This carriage slides on two rods and carries a striking stylus below it. Datum: the centre of its underside; x right, y along the rods, z up.

Requirements:
- Two ball bushes, 15 mm across and 45 long, at x ±20, z 17.5. They have circlip grooves with 32.8 mm between the inner edges.
- Belt anchor, 16 mm long, 7.5 wide and 16 high, standing between the rods with its foot at z 9.5. Its M3 screws are at x 1.1, y -3.8 and 5.8, reaching 9 mm below the foot.
- Stylus slide below: M4 screws at x -2 and 22, y 0, reaching 6.2 mm in; 3 mm dowels at x 10, y ±11.
- Sensor flag on the right side: M3 screws at y ±6, z 5.
- A fixed plate passes at z 31.
- Loads: 200 N upward at x 10; 51 N belt pull.
- Dusty workshop; 500 a year.

Two bushes must run parallel, so their seats are reamed side by side through one block of 6061-T6, milled and then anodised black. The upward load gives the right-hand bush 200 x 30 / 40 = 150 N.

The block is 32.7 mm long and fits between the circlips with at least 0.1 mm to spare, so the clips locate the bushes along the rod. Retaining compound in the seats takes up the rest.

A 20 mm channel between the bores lets the belt pass and takes the anchor. Its floor is 9.5 mm thick, to meet the anchor's foot. The anchor's M3 threads run right through it, and their screws end 0.5 mm inside the underside. Walls of 2.5 mm remain beside each bore, and at 28 mm high the block clears the plate above by 3 mm.

The slide's left M4 thread goes through the floor. The right one lies under a bush, so it is blind and 7.3 mm deep; its core hole stops 1.6 mm short of the bore.

The part in build123d (millimetres):

```python
"""Y carriage."""

from build123d import *

PITCH = {2.5: 0.45, 3: 0.5, 4: 0.7, 5: 0.8, 8: 1.25}  # ISO 261 coarse
DOWEL_D = 3
DOWEL_DEPTH = 4.3
DOWEL_MOUTH = 3.6
REAM_STOCK, REAM_RUNOUT = 0.2, 0.6
LEAD_IN = 0.5
STYLUS_X = 10
MOTOR_SHAFT_L = 24
PULLEY_FACE = 7
PULLEY_W = PULLEY_FACE + 2
BELT_DROP = MOTOR_SHAFT_L - PULLEY_W / 2
ANCHOR_H = 16
ANCHOR_OFFSET = 1.1
ANCHOR_SCREW_PITCH = 9.6
ANCHOR_HOLES = [(s * ANCHOR_SCREW_PITCH / 2, 0, ANCHOR_H) for s in (-1, 1)]
X_CARRIAGE_Z = 152
Y_ROD_D, Y_ROD_PITCH = 8, 40
Y_BUSH = dict(bore=Y_ROD_D, d=15, length=45, span=35, groove=1.1, root=14.3)  # LM8LUU
Y_ROD_Z = Y_BELT_Z = X_CARRIAGE_Z - BELT_DROP
Y_CARRIAGE_W, Y_CARRIAGE_L, Y_CARRIAGE_H, Y_CARRIAGE_Z, Y_CHANNEL_W = 60, 32.7, 28, 115, 20
Y_FLOOR_H = Y_BELT_Z - ANCHOR_H / 2 - Y_CARRIAGE_Z
Y_ANCHOR_Y = 1
Y_FLAG_HOLE_Z = 5
Y_FLAG_HOLE_PITCH = 12
SLIDE_SCREW_PITCH, SLIDE_DOWEL_PITCH, SLIDE_TAP, FLAG_TAP = 24, 22, 7.3, 5.5
Y_CARRIAGE_BORES = [(s * Y_ROD_PITCH / 2, Y_CARRIAGE_L / 2, Y_ROD_Z - Y_CARRIAGE_Z) for s in (-1, 1)]
Y_CARRIAGE_TAPS = [(STYLUS_X + s * SLIDE_SCREW_PITCH / 2, 0, 0) for s in (-1, 1)]
Y_CARRIAGE_DOWELS = [(STYLUS_X, s * SLIDE_DOWEL_PITCH / 2, 0) for s in (-1, 1)]
Y_CARRIAGE_ANCHOR_TAPS = [(ANCHOR_OFFSET, Y_ANCHOR_Y + x, 0) for x, _, _ in ANCHOR_HOLES]
Y_CARRIAGE_FLAG_TAPS = [(Y_CARRIAGE_W / 2, s * Y_FLAG_HOLE_PITCH / 2, Y_FLAG_HOLE_Z) for s in (-1, 1)]
DOWN = (0, 0, -1)
RIGHT = (1, 0, 0)
BACK = (0, 1, 0)
RISING = (Align.CENTER, Align.CENTER, Align.MIN)
HANGING = (Align.CENTER, Align.CENTER, Align.MAX)


def facing(point, normal, x_dir=None):
    """A place on a face, its z pointing out of the face."""
    return Location(Plane(point, x_dir=x_dir, z_dir=normal))


def core_depth(size, depth):
    """Depth of the tapping drill under a blind thread."""
    return round(depth + 1.6 * PITCH[size], 1)


def drilled(points, normal, d, depth):
    with Locations(*[facing(p, normal) for p in points]):
        Cylinder(d / 2, depth, align=HANGING, mode=Mode.SUBTRACT)


def tapped_blind(points, normal, size, depth):
    drilled(points, normal, size, depth)
    drilled(points, normal, size - PITCH[size], core_depth(size, depth))


def countersunk(points, normal, d, mouth):
    with Locations(*[facing(p, normal) for p in points]):
        Cone(d / 2, mouth / 2, (mouth - d) / 2, align=HANGING, mode=Mode.SUBTRACT)


def far_side(points, normal, depth):
    return [tuple(Vector(p) - Vector(normal) * depth) for p in points]


def reamed_through(points, normal, d, depth):
    """An H7 bore with a lead-in at both mouths."""
    drilled(points, normal, d, depth)
    countersunk(points, normal, d, d + 2 * LEAD_IN)
    countersunk(far_side(points, normal, depth), -Vector(normal), d, d + 2 * LEAD_IN)


def dowel_holes(points, normal):
    drilled(points, normal, DOWEL_D - REAM_STOCK, DOWEL_DEPTH + REAM_RUNOUT)
    drilled(points, normal, DOWEL_D, DOWEL_DEPTH)
    countersunk(points, normal, DOWEL_D, DOWEL_MOUTH)


with BuildPart() as carriage:
    Box(Y_CARRIAGE_W, Y_CARRIAGE_L, Y_CARRIAGE_H, align=RISING)
    with Locations((0, 0, Y_FLOOR_H)):
        Box(Y_CHANNEL_W, Y_CARRIAGE_L, Y_CARRIAGE_H, align=RISING, mode=Mode.SUBTRACT)
    reamed_through(Y_CARRIAGE_BORES, BACK, Y_BUSH["d"], Y_CARRIAGE_L)
    drilled(Y_CARRIAGE_TAPS[:1], DOWN, 4, Y_FLOOR_H)
    tapped_blind(Y_CARRIAGE_TAPS[1:], DOWN, 4, SLIDE_TAP)
    dowel_holes(Y_CARRIAGE_DOWELS, DOWN)
    drilled(Y_CARRIAGE_ANCHOR_TAPS, DOWN, 3, Y_FLOOR_H)
    tapped_blind(Y_CARRIAGE_FLAG_TAPS, RIGHT, 3, FLAG_TAP)

result = carriage.part
```
